In a cable gland, the steel armour is spread over a cone and a ring is pushed down on it. Design the cone. Heights are from its lower end.

- Inner sheath up to 14.2 mm passes through.
- Below, it enters a rubber collar of 17 mm bore and 5.2 mm height, and backs the rubber at height 0 against 30 bar.
- It seats at 6.1 on 36 pointed 90° face teeth, between diameters 21.8 and 25.6, and must not turn.
- The ring's lowest place is with its foot at 7.0. From there its bore narrows at 35° to the axis from 24.6 to 22.7, then at 10° to 21. It can rise 2.6 mm.
- Armour: wire 0.9 or 1.25 mm, braid or tape 0.2 to 0.8 mm.
- A thread of 25.9 mm core passes over it.
- Clamping force 2.9 kN; earth fault 3.06 kA for 1 s.
- 50,000 a year.

The cone carries clamping force and fault current together, so it is brass, turned from tube. The spigot gives the chuck a hold while the taper is turned. The face teeth are milled, and the piece is nickel plated.

The outside follows the ring's two angles. A 35° flank from 24.6 to 20.5 mm pinches braid and tape. A 10° taper 6 mm long wedges the 1.25 mm wire. The 0.9 mm wire is still pinched by the flank: it stops the ring 1.57 mm up, where the tapers are 1.08 mm apart. With the ring down, 0.8 mm is left between the tapers; raised 2.6 mm, there is 1.26 mm, which admits the thicker wire.

Three grooves in the taper and one in the flank, each 0.7 mm wide, let the armour bite. The flank's groove sits low, so that thin braid is pinched at the ring's knee and not at its mouth, where it would flare the ring.

The spigot is 17.2 mm outside and stretches the 17 mm collar. Its end is rounded by 0.6 mm, because pressure forces the rubber against it. The bore is 14.5 mm. A sloped nose down to 15.8 mm lifts the armour off the sheath.

The part in CadQuery (millimetres):

```python
"""Armour cone."""

from math import radians, tan
import cadquery as cq

EDGE = 0.3
CLAMP_D = 27
SLOPE = tan(radians(30))  # the nose, 30° to the axis
INNER_BORE = 14.5
CHAMBER_D = 21.8  # inner diameter of the face teeth
TEETH = 36
TOOTH_STOCK = 0.6
TOOTH_TILT = 90 / TEETH  # of each root, so that the flanks bear over their whole width
TAPER, FLANK = tan(radians(10)), tan(radians(35))
SPIGOT_D, SPIGOT_L, SPIGOT_R = 17.2, 5.5, 0.6  # its round end backs the inner seal against an explosion
FLANGE_D, FLANGE_T = 24.6, 1.5
CONE_D, TAPER_L, TIP_D = 20.5, 6, 15.8
FLANK_Z = SPIGOT_L + FLANGE_T
TAPER_Z = FLANK_Z + (FLANGE_D - CONE_D) / 2 / FLANK
TAPER_TOP_D = CONE_D - 2 * TAPER_L * TAPER
CONE_H = TAPER_Z + TAPER_L + (TAPER_TOP_D - TIP_D) / 2 / SLOPE
BITES, BITE_PITCH, BITE_W, BITE_DEPTH = 3, 1.4, 0.7, 0.2  # grooves that grip the armour
FLANK_BITE = 1  # top of the flank's groove: low, so that braid is pinched at the ring's knee and not at its mouth


def section(*points):
    """Half section through the axis, from (diameter, height) corners."""
    return cq.Workplane("XZ").polyline([(d / 2, z) for d, z in points]).close()


def tooth_gaps(from_d):
    """Radial vee grooves about the teeth's middle plane, open upward, with round inner ends."""
    depth = 3 * TOOTH_STOCK
    plane = cq.Workplane("YZ", origin=(from_d / 2, 0, 0))
    inner_end = plane.polyline([(0, 0), (depth, depth), (0, depth)]).close().revolve(180, (0, 0), (0, 1))
    vee = (
        cq.Workplane("YZ", origin=(from_d / 2, 0, 0))
        .polyline([(0, 0), (depth, depth), (-depth, depth)])
        .close()
        .extrude((CLAMP_D - from_d) / 2)
    )
    gap = inner_end.union(vee).rotate((0, 0, 0), (0, 1, 0), TOOTH_TILT)
    return cq.Workplane("XY").newObject(
        [gap.rotate((0, 0, 0), (0, 0, 1), k * 360 / TEETH).val() for k in range(TEETH)]
    )


def bites():
    """Floor diameter and lower edge of the groove on the cone's flank, and of those on its taper."""
    tops = [(FLANGE_D - 2 * FLANK_BITE * FLANK, FLANK_Z + FLANK_BITE)]
    tops += [(CONE_D - 2 * k * BITE_PITCH * TAPER, TAPER_Z + k * BITE_PITCH) for k in range(1, BITES + 1)]
    return [(d - 2 * BITE_DEPTH, z - BITE_W) for d, z in tops]


gaps = tooth_gaps(CHAMBER_D).rotate((0, 0, 0), (1, 0, 0), 180).translate((0, 0, SPIGOT_L + TOOTH_STOCK))
cone = (
    section((INNER_BORE, 0), (SPIGOT_D, 0), (SPIGOT_D, SPIGOT_L), (FLANGE_D, SPIGOT_L), (FLANGE_D, FLANK_Z),
            (CONE_D, TAPER_Z), (TAPER_TOP_D, TAPER_Z + TAPER_L), (TIP_D, CONE_H), (INNER_BORE, CONE_H))
    .revolve(360, (0, 0), (0, 1))
    .faces("<Z").edges().fillet(SPIGOT_R)
    .faces(">Z").edges(cq.selectors.RadiusNthSelector(0)).chamfer(EDGE)
)
for d, z in bites():
    groove = cq.Workplane("XY", origin=(0, 0, z)).circle(d / 2 + 2 * BITE_W).circle(d / 2).extrude(BITE_W)
    cone = cone.cut(groove)

result = cone.cut(gaps)
```
